The top of a three-jaw gripper needs a lid against dust and stray parts. It carries no load. Measure from the gripper's axis.

It lies in a round recess, 28.2 across and 0.9 deep, and should finish flush. Three jaw posts, 120° apart and 5.94 wide, pass through it. Their inner faces move between 9.1 and 12.1 from the axis, and the posts go on outward past the rim. Midway between the jaws, mounting screws are reached through notches in the body. Each is 6 wide, with a round inner end centred at 11.5, and must stay clear.

Three M2 screws with thin heads, 3.5 across, hold the lid. Their threads are at radius 12, each 35° anticlockwise from a jaw. Beneath, the drive rises to 0.6 and the jaws' shoulders to 0.27 below the recess floor. Indoor use; 600 a year.

A flat lid with no load is a sheet part: stainless 304, 0.91 thick, laser cut, tumbled and polished. It needs no coating, and by the nominal sizes it ends 0.01 mm above the body; the tolerances of the sheet and the recess add more than that. Being flat underneath, it keeps the full 0.27 mm from the jaws' shoulders.

The disc is 27.9 across, 0.15 mm a side smaller than its recess. The jaw slots are 6.4 wide, which leaves 0.23 mm beside each post for the laser-cut edge. They start at 8.7, so a closed post stops 0.4 mm short of the slot's end.

The notches follow those in the body but are 6.2 wide, 0.1 mm more on each side. The lid can shift 0.15 mm in its recess, which would put its edge 0.05 mm into a notch, so it is centred before its screws are tightened. Even off centre, it lets the 5.5 head of an M3 mounting screw pass with 0.2 mm to spare. The screw holes are 2.3 for M2, which takes up small errors of position. The narrowest web, between a screw hole and the rim, is 0.8 mm. That is enough for a part that only covers.

The model, in build123d:

```python
"""Cover."""

from build123d import *

FRONT = 270
JAW_ANGLES = [(FRONT + 120 * k) % 360 for k in range(3)]
NOTCH_ANGLES = [(a + 60) % 360 for a in JAW_ANGLES]
BOLT_R = 11.5
COVER_D = 27.9
COVER_T = 0.91
COVER_SLOT_R, COVER_NOTCH_W = 8.7, 6.2
COVER_SLOT_W = 6.4  # a laser-cut edge needs this room beside the jaw
COVER_HOLE = 2.3
SCREW_R, SCREW_ANGLES = 12, [(a + 35) % 360 for a in JAW_ANGLES]
FROM_X = (Align.MIN, Align.CENTER)


def notch_sketch(width):
    """Room for the heads of the three mounting screws."""
    with BuildSketch() as notches:
        with PolarLocations(BOLT_R, 3, NOTCH_ANGLES[0]):
            Circle(width / 2)
            Rectangle(width, width, align=FROM_X)
    return notches.sketch


notches = notch_sketch(COVER_NOTCH_W)
with BuildPart() as cover:
    with BuildSketch():
        Circle(COVER_D / 2)
        add(notches, mode=Mode.SUBTRACT)
        with PolarLocations(COVER_SLOT_R, 3, FRONT):
            Rectangle(COVER_D, COVER_SLOT_W, align=FROM_X, mode=Mode.SUBTRACT)
        with PolarLocations(SCREW_R, 3, SCREW_ANGLES[0]):
            Circle(COVER_HOLE / 2, mode=Mode.SUBTRACT)
    extrude(amount=COVER_T)

result = cover.part
```
